Inside each side of a 1 m aluminium ceiling track, a live copper strip must be held and insulated along its whole length. Measured from the track's centre plane and underside, the chamber runs from 10.9 mm (the outer face of two small beads) to 15.8 mm sideways, and from 1.6 to 11.2 mm in height. The strip is 4.2 x 0.8 mm, with its inner face at 12.4 mm and its middle at a height of 6.4 mm. Sprung contacts reach it from the centre at heights between 5.9 and 7.1 mm and slide along it, but a test finger in the 14 mm slot must not touch it. Fixed stops close the track at both ends, 1,000 mm apart. The track warms by up to 30 °C in use. 200,000 are needed a year.

The section is the same all along, so it is extruded and cut. Rigid PVC insulates, resists flame and extrudes to a close section.

The outside is 4.5 x 9.2 mm, which leaves 0.4 mm of play each way for sliding it in over a metre. A T-shaped slot of 1.05 x 4.45 mm takes the strip with 0.25 mm of play. Its mouth is 3 mm high: wide enough for the contacts, and narrower than the strip, which therefore cannot fall out. The lips beside the mouth are 0.85 mm thick and keep a fingertip off the copper. Behind the strip there is 2.6 mm of PVC, and about 2.4 mm above and below it.

The length is 998.5 mm. PVC grows about 0.047 mm per degree more than a metre of aluminium, so the 1.5 mm gap takes 32 °C of warming before the liner pushes on the stops.

The model, in OpenSCAD:

```openscad
// Liner.

$fn = 96;

RAIL_L = 1000;
RAIL_W = 34;
RAIL_WALL = 1.2;
LIP = 1.6;
// ribs and beads that keep the liners
RIB = [11.2, 12.2];
BEAD = 0.8;
BEAD_Y = 10.1;
LINER_L = RAIL_L - 1.5;  // room to grow when warm
BUS_H = 4.2;
BUS_T = 0.8;
BUS_Y = 12.4;
BUS_Z = (LIP + RIB[0]) / 2;
LINER_MOUTH = 3;
LINER_PLAY = 0.4;
BUS_PLAY = 0.25;
RAIL_IN = RAIL_W / 2 - RAIL_WALL;

back = BUS_Y + BUS_T;

module bar(y_max, width, height) {
    translate([y_max - width / 2, BUS_Z])
        square([width, height], center = true);
}

module liner() {
    rotate([90, 0, 90])
        linear_extrude(LINER_L, center = true)
            difference() {
                offset(r = 0.5)
                    offset(delta = -0.5)
                        bar(RAIL_IN, RAIL_IN - BEAD_Y - BEAD - LINER_PLAY, RIB[0] - LIP - LINER_PLAY);
                bar(back, BUS_T + BUS_PLAY, BUS_H + BUS_PLAY);
                bar(back, back, LINER_MOUTH);
            }
}

liner();
```
